- Protects a small servo motor and its lead under a flying camera head from grit and handling.
- Datum: the motor's axis, on the underside of the head's frame; x along the frame, z down.
- Frame: a flat bar 26 mm wide and 5 mm thick, with M3 threads through it at x = -45 and 45.
- Shell of the head: on both sides of the bar, with its underside 1 to 2 mm higher than the bar's.
- Motor: 42 mm across, 14 mm deep, and warm in use.
- Lead: 2 mm, coming out of the frame at x = 30 and bending back into the motor's side, 10 mm down.
- Screw heads on the frame at x = -66 and 66 stand 1.7 mm proud.
- With the head level, the ground is 97 mm below.
- 300 a year, so tooling is hard to justify.

The cover carries no load, and its number doesn't pay for a mould, so it is sintered in PA12.

It hangs on two pillars at x = ±45, and its skirt starts 5 mm below the frame. The gap clears the screw heads at ±66 and lets the motor's warmth out. Deep recesses in the pillars bring the screw heads to 5 mm from the frame, so M3 x 10 screws use the bar's full thickness.

Outside it is 144 x 54 mm and reaches 25 mm down, leaving 72 mm to the ground. The inside is 49 mm wide, 3.5 mm clear of the motor on each side, and leaves 9 mm under it, so the lead can bend without being pinched.

The ends are bevelled below, so that they slide off an obstacle. The walls are 2 to 2.8 mm thick, thinning to 1.7 mm at the top of the bevels, with shallow grooves on the sides.

Left open, the gap would let blown grit in, and a closed floor would keep that grit, and any rain, under the motor. So the skirt's rim carries a ring of soft, open-pored foam, 8 mm thick and 5 mm wide, glued on flush with the outside: pressed against bar and shell, it fills the gap, which is 5 mm at the bar and up to 7 mm at the shell, gives round the screw heads and still lets warm air through. It reaches inward past the wall, and stays 1 mm clear of the motor. The floor has four 5 mm drain holes, at x = ±45 and 15 mm to each side of the middle. Squares of the same foam, 12 mm wide, are glued over them inside, or they would let in grit from below.

The part in build123d (millimetres):

```python
"""Belly cover, over the servo motor. Here z is up: the frame's underside is at 0, and the cover hangs below it."""

import math
from build123d import *

Z = Vector(0, 0, 1)
CUT, COMMON = Mode.SUBTRACT, Mode.INTERSECT
HANGING = (Align.CENTER, Align.CENTER, Align.MAX)
CLEAR = {2.5: 2.9, 3: 3.4, 4: 4.5, 5: 5.5}
BELLY_SCREWS = (-45, 45)
DRAINS = [(x, y) for x in BELLY_SCREWS for y in (-15, 15)]  # squares of open-pored foam are glued over them inside


def facing(point, way=Z):
    """A place whose z points out of a face."""
    return Plane(Vector(point), z_dir=Vector(way)).location


def spots(points, z=0.0, way=Z):
    return [facing((x, y, z), way) for x, y in points]


def drill(d, depth, places):
    with Locations(*places):
        Cylinder(d / 2, depth, align=HANGING, mode=CUT)


def outline(corners, radius=0.0):
    """A face through corners (x, y) or (x, y, radius)."""
    points, ends, edges = [Vector(c[0], c[1]) for c in corners], [], []
    for k, p in enumerate(points):
        r = corners[k][2] if len(corners[k]) > 2 else radius
        a, b = (points[k - 1] - p).normalized(), (points[(k + 1) % len(points)] - p).normalized()
        half = math.acos(a.dot(b)) / 2
        ends.append((p + a * (r / math.tan(half)), p + b * (r / math.tan(half))))
        if r:
            edges.append(Edge.make_three_point_arc(ends[-1][0], p + (a + b).normalized() * (r / math.sin(half) - r), ends[-1][1]))
    edges += [Edge.make_line(ends[k - 1][1], ends[k][0]) for k in range(len(ends)) if (ends[k - 1][1] - ends[k][0]).length > 1e-6]
    return upward(Face(Wire.combine(edges)[0]))


def upward(face):
    return face if face.normal_at().Z > 0 else -face


def lozenge(length, width, cut):
    return [(sx * x, sy * y) for sx, sy, order in ((1, 1, 1), (-1, 1, -1), (-1, -1, 1), (1, -1, -1)) for x, y in [(length / 2, width / 2 - cut), (length / 2 - cut, width / 2)][::order]]


def upright(y):
    """The plane square to y, with x and z as its axes; it faces -y."""
    return Plane.XZ.offset(-y)


def belly_body(inset):
    """The belly cover's outside, or with an inset the room in it; its ends are bevelled below."""
    end, low = 72 - inset, inset - 25
    with BuildPart() as body:
        with BuildSketch(Plane.XY.offset(-5)):
            add(outline(lozenge(2 * end - inset / 2, 54 - 2.5 * inset, 12 - inset / 2), 2 - inset / 2))
        extrude(amount=low + 5)
        if not inset:
            chamfer(body.edges().group_by(Axis.Z)[0], 1.5)
        with BuildSketch(upright(30)):
            add(outline([(-end - 7, -5), (-end - 7, -10), (14 - end, low), (end - 14, low), (end + 7, -10), (end + 7, -5)]))
        extrude(amount=60, mode=COMMON)
    return body.part


with BuildPart() as cover:
    add(belly_body(0))
    add(belly_body(2), mode=CUT)  # a ring of the same foam, 8 thick and 5 wide, is glued on the rim
    with Locations(*[(x, y, -15) for x in (-16, 16) for y in (-27.5, 27.5)]):
        Box(12, 2, 22, mode=CUT)
    with Locations(*[(x, 0) for x in BELLY_SCREWS]):
        Cylinder(5.5, 24, align=HANGING)
    drill(CLEAR[3], 25, spots([(x, 0) for x in BELLY_SCREWS]))
    drill(6.4, 20, spots([(x, 0) for x in BELLY_SCREWS], -25, -Z))
    drill(5, 3, spots(DRAINS, -25, -Z))

result = cover.part
```
